One end of a welding positioner's tilting cradle turns in a sealed ball bearing, 70 mm bore and 20 mm wide, and a cable loom in a liner of 39.9 mm outside diameter has to pass along the axis. The cradle's end face has a 70 mm seat, 3 mm deep, with six M6 threads on a 53 mm circle in its floor; from that floor the bearing lies at 43 to 63 mm. It carries up to 4 kN at the bearing, tilts 135 degrees each way, and must not let length errors of cradle and frame load the drive's bearings at the other end; it goes in from outside, through the bearing, 400 a year.

Bearing and liner set the outside at 70 mm and the bore at 40, which leaves a 15 mm wall. That wall just holds 11 mm wells for M6 heads, so six long screws run inside it to the cradle. The piece can then be pushed in through the bearing and tightened from outside.

It is turned from 42CrMo4. 4 kN at 53 mm from the seat's floor make 212 N m, which is only about 7 MPa in the tube. The joint decides: the worst screw gets 212/(6 × 0.0265/2) = 2.7 kN, well under an M6 screw's preload of about 9 kN. The first 3 mm sit in the cradle's seat and centre the piece.

The outside is 69.97 mm, so it slides in the bearing. An 80 mm collar, 3 mm thick, starts 1 mm beyond the ring. Length errors are taken up by sliding there and not by the drive.

The part in CadQuery (millimetres):

```python
"""Trunnion."""

import cadquery as cq

CLEARANCE = 6.6
COUNTERBORE = 11
LEAD_IN = 0.5

# it floats in the tail bearing
journal = (
    cq.Workplane("XY")
    .circle(69.97 / 2)
    .extrude(64)
    .faces("<Z")
    .edges()
    .chamfer(LEAD_IN)
)
flange = (
    cq.Workplane("XY", origin=(0, 0, 64))
    .circle(80 / 2)
    .extrude(67 - 64)
    .edges("%CIRCLE")
    .chamfer(LEAD_IN)
)

result = (
    journal.union(flange)
    .faces(">Z")
    .workplane()
    .hole(40)
    .edges("%CIRCLE")
    .edges(cq.selectors.RadiusNthSelector(0))
    .chamfer(LEAD_IN)
    .faces(">Z")
    .workplane(origin=(0, 0, 67))
    .polarArray(53 / 2, 0, 360, 6)
    .cboreHole(CLEARANCE, COUNTERBORE, 67 - 60)
)
```
